- Lets the user set how tightly two scissor blades press together, with finger and thumb only.
- Datum: the blade's outer face, z = 0, with the bolt's axis as centre. The face is flat to a radius of 7 mm.
- The bolt has an M4 × 0.5 thread and ends at z = 5.4 mm. Below the thread a cone widens from 4 mm at z = 0.8 mm to 4.9 mm at the blade.
- A disc spring lies on the blade round the bolt: 10 mm outside, 0.7 mm high when free. In use it is pressed to 0.6 mm. After 0.05 mm more, this part must bear on the blade itself and go no further.
- Turning takes up to 0.2 Nm, because the thread is locked by friction.
- It is in full view and near steam.
- 100,000 a year, cheaply made.

A torque of 0.2 Nm on a rim 11.8 mm across needs 0.2 / 0.0118 = 17 N from each finger, so the rim needs teeth. Die casting in zinc forms all 36 of them at once, with 3 degrees of draft. Only the bore, its countersink and the thread are cut afterwards. Chrome plating gives the finish.

Underneath, a recess 10.4 mm wide and 0.55 mm deep holds the spring. With the spring at 0.6 mm, the skirt round the recess stands 0.05 mm off the blade. A tenth of a turn closes that gap and makes the stack solid. The skirt is plain and 12.5 mm across.

A countersink, 5.6 mm at its mouth, clears the bolt's cone. The thread starts 1.35 mm up and engages the bolt over 4 mm, one diameter. The tapping runs 0.75 mm past the bolt's end, and the bore goes deeper still to give the tap room. The top is a low dome with a 2.4 mm hole.

The part in CadQuery (millimetres):

```python
"""Tension nut."""

import math
import cadquery as cq

THREAD_D, PITCH, THREAD_L = 4, 0.5, 4  # one diameter of full thread in the nut
BREAK = 0.3  # of edges on bolt and nut
DISC_D = 10
DISC_FITTED = 0.6  # it presses with 110 N
NUT_GAP = 0.05  # all that the blades can give: the nut's skirt then bears, at 155 N, and the stack is solid
NUT_D, DOME_D, EYE_D = 12.5, 9.6, 2.4
TEETH, TEETH_D = 36, 11.8
NUT_DRAFT = 3
GROOVE = [(0.1, 0.4), (-0.4, 0.05), (-0.4, -0.05), (0.1, -0.4)]  # between two teeth, from the rim
FLANGE_H, RIM_H, DOME_H = 1.6, 5.8, 2
SEAT_D, SEAT_H = DISC_D + 0.4, DISC_FITTED - NUT_GAP  # the spring's recess under the nut
MOUTH_D = 5.6  # countersink that clears the bolt's cone
THREAD_FROM = SEAT_H + (MOUTH_D - THREAD_D) / 2
TAP_L, BORE_L = (THREAD_FROM + THREAD_L + spare * PITCH for spare in (1.5, 3))


def drill_point(diameter):
    return diameter / 2 * math.tan(math.radians(90 - 118 / 2))


def nut_casting():
    """The nut before it is drilled and tapped. z = 0 at the skirt's lower face."""
    top, lean = RIM_H + DOME_H, math.tan(math.radians(NUT_DRAFT))
    rim = TEETH_D / 2 - lean * (RIM_H - FLANGE_H)
    dome_r = ((DOME_D / 2) ** 2 + DOME_H**2) / (2 * DOME_H)
    half = math.asin(DOME_D / 2 / dome_r) / 2
    dome_mid = (dome_r * math.sin(half), top - dome_r * (1 - math.cos(half)))

    outline = cq.Wire.makePolygon([cq.Vector(TEETH_D / 2 + x, y, FLANGE_H) for x, y in GROOVE], close=True)
    groove = cq.Solid.extrudeLinear(outline, [], cq.Vector(-lean, 0, 1) * RIM_H)
    grooves = cq.Workplane("XY").polarArray(0, 0, 360, TEETH).eachpoint(lambda loc: groove.moved(loc))
    eye = cq.Workplane("XY").circle(EYE_D / 2).extrude(top + 1)

    return (
        cq.Workplane("XZ")
        .polyline([
            (0, top), (0, SEAT_H), (SEAT_D / 2 - lean * SEAT_H, SEAT_H), (SEAT_D / 2, 0), (NUT_D / 2 - BREAK, 0),
            (NUT_D / 2, BREAK), (NUT_D / 2 - lean * (FLANGE_H - BREAK), FLANGE_H), (TEETH_D / 2, FLANGE_H),
            (rim + lean * BREAK, RIM_H - BREAK), (rim - BREAK, RIM_H), (DOME_D / 2, RIM_H),
        ])
        .threePointArc(dome_mid, (0, top))
        .close()
        .revolve(360, (0, 0, 0), (0, 1, 0))
        .cut(grooves)
        .cut(eye)
    )


casting, core = nut_casting(), (THREAD_D - PITCH) / 2
bore = (
    cq.Workplane("XZ")
    .polyline([
        (0, SEAT_H), (MOUTH_D / 2, SEAT_H), (THREAD_D / 2, THREAD_FROM), (THREAD_D / 2, TAP_L), (core, TAP_L), (core, BORE_L),
        (0, BORE_L + drill_point(2 * core)),
    ])
    .close()
    .revolve(360, (0, 0, 0), (0, 1, 0))
)

result = casting.cut(bore)
```
